A worm gear motor that moves a cabinet door hangs under a steel deck and needs a support. Datum: centre of the gearbox on its output shaft, y along the shaft, z up.

The gearbox's mounting face is at y 16.5. It has a 13 mm boss round the shaft, 1 mm proud, and four M4 threads at x ±15, z 13 and −35. The gearbox reaches from z 18 down to z −40, with the motor below it. Gearbox, motor and shaft weigh 415 g, and the output torque is 0.65 N m.

The deck's underside is at z 25, with 4.5 mm holes at x ±13, y 34. Screws come from above, where nobody can hold a nut underneath.

A coupling 16 in diameter turns on the shaft from y 21 outward. Stay within x ±25. The place is indoors and dry. 4,000 a year.

Only 4.5 mm lies between the gearbox's face and the coupling, so the support there must be a thin plate. Galvanised steel 2.5 mm thick, laser cut with one right-angle bend, leaves 2 mm before the coupling.

The plate hangs from z 25 to z −43 and covers all four gearbox screws. A 14 mm hole clears the boss. At the top it turns outward into a foot that passes well above the coupling.

The foot carries two M4 clinch nuts at x ±13, so the deck's screws are driven from above with nothing to hold below. The motor's torque puts 0.65/0.026 = 25 N on each screw.

The unit's 4.1 N hangs 34 mm from the screws, which is 0.14 N m. On a bend 44 mm wide that is about 3 MPa. The torque bends the foot more: 25 N at 16 mm from the plate is 0.4 N m on half that width, about 18 MPa. Even soft steel yields only at some 140 MPa, so 2.5 mm is ample even for shocks.

The model, in build123d:

```python
"""Motor bracket."""

from build123d import *

SILL_Z = 283
SHAFT_Z = 258
GEARBOX = (58, 40, 33)
GEARBOX_END = 18
GEARBOX_PITCH = (48, 30)
MOTOR_PLATE_T, MOTOR_FEET = 2.5, [(-13, 34), (13, 34)]
CLEAR = {3: 3.4, 4: 4.5, 5: 5.5, 6: 6.6}  # ISO 273, medium
CLINCH = {3: (4.2, 6.3, 1.5), 4: (5.4, 7.9, 2), 5: (6.4, 8.7, 2)}  # a clinch nut's hole, and its body's diameter and height
SIDES = (1, -1)


def grid(dx, dy, x=0, y=0):
    return [(x + i * dx / 2, y + j * dy / 2) for i in SIDES for j in SIDES]


def bore(point, way, d, length):
    return Part([Solid.make_cylinder(d / 2, length, Plane(origin=point, z_dir=way))])


def folded(points, t, r=None):
    """The section of a sheet t thick whose middle follows the points, bent at an inside radius r."""
    r, points = r or t, [Vector(*p) for p in points]
    ways = [(b - a).normalized() for a, b in zip(points, points[1:])]
    lefts = [Vector(-w.Y, w.X) for w in ways]
    mitres = [lefts[0], *[(a + b) / (1 + a.dot(b)) for a, b in zip(lefts, lefts[1:])], lefts[-1]]
    faces = {s: [p + m * (s * t / 2) for p, m in zip(points, mitres)] for s in SIDES}
    with BuildSketch() as section:
        with BuildLine():
            Polyline(*faces[1], *faces[-1][::-1], close=True)
        make_face()
        for k in range(1, len(points) - 1):
            for s in SIDES:
                inside = s * ways[k - 1].cross(ways[k]).Z > 0
                fillet(section.vertices().sort_by_distance(faces[s][k])[0], r if inside else r + t)
    return section.sketch


def pierce(points, d, plane=Plane.XY, depth=40):
    """Round holes square to the plane, reaching depth to each side of it."""
    return [bore(plane.from_local_coords((u, v, -depth)), plane.z_dir, d, 2 * depth) for u, v in points]


GEARBOX_HOLES = grid(*GEARBOX_PITCH, GEARBOX_END - GEARBOX[0] / 2)

t, y, top = MOTOR_PLATE_T, GEARBOX[2] / 2, SILL_Z - SHAFT_Z
with BuildPart() as bracket:
    extrude(Plane.YZ * folded([(y + t / 2, -43), (y + t / 2, top - t / 2), (MOTOR_FEET[0][1] + 9, top - t / 2)], t), amount=22, both=True)
    face = Plane.XZ.offset(-y)
    add([*pierce([(0, 0)], 14, face, 4), *pierce([(x, z) for z, x in GEARBOX_HOLES], CLEAR[4], face, 4), *pierce(MOTOR_FEET, CLINCH[4][0], Plane.XY.offset(top), 4)], mode=Mode.SUBTRACT)

result = bracket.part
```
